The barrel of this handheld extruder reaches 120 C, but hands may touch nothing above 65 C. Its cover must see to that, and carry the side handle's load to the barrel. Stations run back from the barrel's front face; angles are anticlockwise from behind, 90° up.

- Barrel: 48 mm over its felt, a 23 mm waist from 84 to 122, then 46 mm.
- Insulating spacers, 8 mm wide, end at radius 24.5 over M4 threads: 80° (5, 185) and 270° (135, 175).
- Hot neighbours: cap up to 0, neck from 195.
- A steel control box and feed tube sit on a 52 mm cylinder.
- At 141: the 9 mm cord bore at 111°, and a 16 mm steel handle post at 180°, bringing 39 N m about the barrel's axis (250 N at 155 mm).
- 4 mm weep hole: 166.85, 315°.
- Seven leads and a thermostat bulb, 6 x 80 mm, pass from the waist into the box, between 200 and 240°, over a silicone edge trim for 1.2 mm sheet.

Make 1,000 yearly.

The cover works by not touching. It is a 52 mm tube of 1.2 mm sheet, 1.8 mm clear of the barrel's rear and 0.5 mm short of both cap and neck. Only the four spacers and their screws link it to the barrel. I estimate 55 C outside, still to be tested.

DC01 steel is laser cut flat with all its openings, rolled, and welded along one seam. Box, feed tube and post are steel too, so they can be welded on. The seam lies at 93°, between the screws at 80° and the cord's hole.

- **Screw holes, 4.5 mm.** The handle's 39 N m puts 39 / (4 x 0.0248 m) = 390 N on each screw, or 81 MPa on the sheet's edge (390 N / (4 mm x 1.2 mm)).
- **Window.** 30 mm long and 40° wide, it opens over the waist, where the leads come out and the bulb is threaded through.
- **Cord and weep holes.** They are 2 mm wider than the bores they serve.

CAD program (build123d, mm):

```python
"""Barrel cover."""

from math import cos, degrees, radians, sin, tan
from build123d import *

X_BARREL = 63
X_FEED = 204
CLEAR = {3: 3.4, 4: 4.5, 5: 5.5, 6: 6.6}
CAP_SPIGOT_L = 7
BARREL_L = 198
LINER_Z = CAP_SPIGOT_L + 0.2
LINER_L = 158
FEED_AT = 111
BUSH_L = 20
SEAT_DEEP = 9.5
BUSH_Z = BARREL_L - SEAT_DEEP - BUSH_L
WEEP_D, WEEP = 4, (315, (LINER_Z + LINER_L + BUSH_Z) / 2)  # rubber that creeps back leaves here, ahead of the bush
T = 1.2
COVER_R, COVER_FROM, COVER_TO, SEAM_AT, SEAM_GAP = 26, 0.5, 194.5, 93, 0.6  # the seam is welded; the cover ends short of cap and neck
COVER_SCREWS = [(80, 5), (80, 185), (270, 135), (270, 175)]  # angle and station
WINDOW = (88, 118, 200, 240)
FEED_BORE = 9
POST_D = 16
UP = (Align.CENTER, Align.CENTER, Align.MIN)
CUT = Mode.SUBTRACT


def polar(r, angle, x=0):
    return x + r * cos(radians(angle)), r * sin(radians(angle))


def rod(d, z0, z1, at=((0, 0),), mode=Mode.ADD, draft=0):
    """Cylinders from z0 to z1 in the part being built; with draft they narrow from z0 on."""
    with Locations(*[Location((x, y, z0), (180 * (z1 < z0), 0, 0)) for x, y in at]):
        if draft:
            Cone(d / 2, d / 2 - abs(z1 - z0) * tan(radians(draft)), abs(z1 - z0), align=UP, mode=mode)
        else:
            Cylinder(d / 2, abs(z1 - z0), align=UP, mode=mode)


def block(x0, x1, y0, y1, z0, z1, mode=Mode.ADD):
    with Locations(((x0 + x1) / 2, (y0 + y1) / 2, (z0 + z1) / 2)):
        Box(abs(x1 - x0), abs(y1 - y0), abs(z1 - z0), mode=mode)


def radial(r, angle, z, x=0):
    """A place at radius r, its z pointing in at the axis."""
    return Plane((*polar(r, angle, x), z), x_dir=(0, 0, 1), z_dir=(*polar(-1, angle), 0))


def sector(r0, r1, z0, z1, start, end):
    """Part of a tube between two angles."""
    with BuildPart() as part:
        with BuildSketch(Plane.XZ.rotated((0, 0, start))):
            Polygon((r0, z0), (r1, z0), (r1, z1), (r0, z1), align=None)
        revolve(revolution_arc=end - start)
    return part.part


COVER_HOLES = [(FEED_BORE + 2, FEED_AT, X_FEED - X_BARREL), (POST_D, 180, X_FEED - X_BARREL), (WEEP_D + 2, *WEEP), *[(CLEAR[4], *place) for place in COVER_SCREWS]]


def window(wider, thicker):
    """The cover's window, grown round its edge and through the sheet."""
    turn = degrees(wider / COVER_R)
    return sector(COVER_R - T - thicker, COVER_R + thicker, WINDOW[0] - wider, WINDOW[1] + wider, WINDOW[2] - turn, WINDOW[3] + turn)


with BuildPart() as cover:
    rod(2 * COVER_R, COVER_FROM, COVER_TO)
    rod(2 * (COVER_R - T), 0, COVER_TO, mode=CUT)
    with Locations(Rot(0, 0, SEAM_AT)):
        block(0, 2 * COVER_R, -SEAM_GAP / 2, SEAM_GAP / 2, 0, COVER_TO, CUT)
    for d, angle, z in COVER_HOLES:
        with Locations(radial(COVER_R, angle, z)):
            rod(d, 0, COVER_R / 2, mode=CUT)
    add(window(0, T), mode=CUT)

result = cover.part
```
